The front wheel of a pool robot has a ring of inner teeth, and from these a brush roller is to be driven in the same sense but faster.

Datum: the shoulder on the roller's axis where its square end begins, x = 0; x points outward.
- Square end: 9 × 9 mm with 1 mm corners, x 0 to 9, tapering by 0.6° a side. It has a pilot for an ST4.2 screw, whose head is 8 mm across and 3.5 high.
- Ring gear: acetal, 88 teeth, module 1.5, 20° pressure angle, x 9 to 17. The wheel's web closes it at x 17. Its axis lies 49.5 mm from the roller's.
- The roller's bearing housing ends at x −2.
- Roller speed about 87 rpm, both ways. Torque up to 1.25 N m with the roller jammed.
- Sandy water, no grease.
- 40,000 a year.

The centre distance leaves no choice of teeth: 88 − 2 × 49.5 / 1.5 = 22, which turns the roller at four times the wheel's speed.

Acetal runs wet without grease and keeps its size; nylon would swell and bind. It is moulded. The teeth are thinned by 0.15 mm so that grit has somewhere to go.

They run from x 8.2 to 15.8, so 1.2 mm stays free before the wheel's web. That leaves 6.8 mm of shared width. A jammed roller puts 1,250 / 16.5 = 76 N on a tooth, about 22 MPa at its root, which acetal carries.

The screw's head has to go inside the gear, since the web is so near. The outer face is therefore dished down to a web 2 mm thick over the roller's end and 2.8 mm round it, and the head ends 1.3 mm below the teeth's face. Inward, a 16.5 mm hub carries a square socket along all 9 mm of the roller's end, tapered like it, with 0.05 mm a side.

CAD program (CadQuery, mm):

```python
"""Roller pinion. z points outward along the roller's axis; the shoulder that is the brief's x = 0 lies at z = 151."""

from math import acos, cos, degrees, radians, sin, tan
import cadquery as cq

DRAFT = 1
LEAST_DRAFT = 0.6
BIG_HOLE = 4.6
MODULE = 1.5
PRESSURE_ANGLE = 20
BACKLASH = 0.3
ROLLER_TEETH = 22
GEAR_X, GEAR_WIDTH = 160, 8
PINION_X = (GEAR_X - 0.8, GEAR_X + GEAR_WIDTH - 1.2)
PINION_WEB = 2
JOURNAL_END = 151
SQUARE = 9


def polar(r, angle):
    return r * cos(radians(angle)), r * sin(radians(angle))


def lean(length, angle=DRAFT):
    return abs(length) * tan(radians(angle))


def boss(d, z0, z1, draft=DRAFT):
    """A round feature, d across at z0, that narrows by its draft on the way to z1."""
    length = abs(z1 - z0)
    cone = cq.Solid.makeCone(
        d / 2, d / 2 - lean(length, draft), length, cq.Vector(0, 0, z0), cq.Vector(0, 0, z1 - z0)
    )
    return cq.Workplane(obj=cone)


def gear_profile(plane, teeth, addendum=1.0, dedendum=1.25, thinning=BACKLASH / 2):
    """Involute spur teeth, the first one on +x."""
    pitch = MODULE * teeth / 2
    base, tip, root = pitch * cos(radians(PRESSURE_ANGLE)), pitch + addendum * MODULE, pitch - dedendum * MODULE

    def involute(r):
        return degrees(tan(acos(base / r)) - acos(base / r))

    def half(r):
        return 90 / teeth - degrees(thinning / 2 / pitch) + involute(pitch) - involute(max(r, base))

    def at(r, side, tooth):
        return polar(r, tooth * 360 / teeth + side * half(r))

    middle = (base + tip) / 2
    profile = plane.moveTo(*at(root, -1, 0))
    for k in range(teeth):
        if k:
            profile = profile.lineTo(*at(root, -1, k))
        profile = (
            profile.lineTo(*at(base, -1, k))
            .threePointArc(at(middle, -1, k), at(tip, -1, k))
            .lineTo(*at(tip, 1, k))
            .threePointArc(at(middle, 1, k), at(base, 1, k))
            .lineTo(*at(root, 1, k))
        )
    return profile.close()


def pinion_blank(teeth):
    """Teeth on a dished web; the dish takes the screw's head."""
    low, high = PINION_X
    blank = gear_profile(cq.Workplane("XY", origin=(0, 0, low)), teeth).extrude(high - low)
    return blank.cut(boss(MODULE * (teeth - 2.5) - 5, high, GEAR_X + PINION_WEB, 3))


square_socket = (
    cq.Workplane("XY", origin=(0, 0, JOURNAL_END))
    .placeSketch(cq.Sketch().rect(SQUARE + 0.1, SQUARE + 0.1).vertices().fillet(1))
    .extrude(GEAR_X - JOURNAL_END, taper=LEAST_DRAFT)
)
screw_hole = cq.Workplane("XY", origin=(0, 0, GEAR_X)).circle(BIG_HOLE / 2).extrude(PINION_WEB)

pinion = (
    pinion_blank(ROLLER_TEETH)
    .union(boss(SQUARE + 7.5, PINION_X[0], JOURNAL_END))
    .cut(square_socket)
    .cut(screw_hole)
)

result = pinion
```
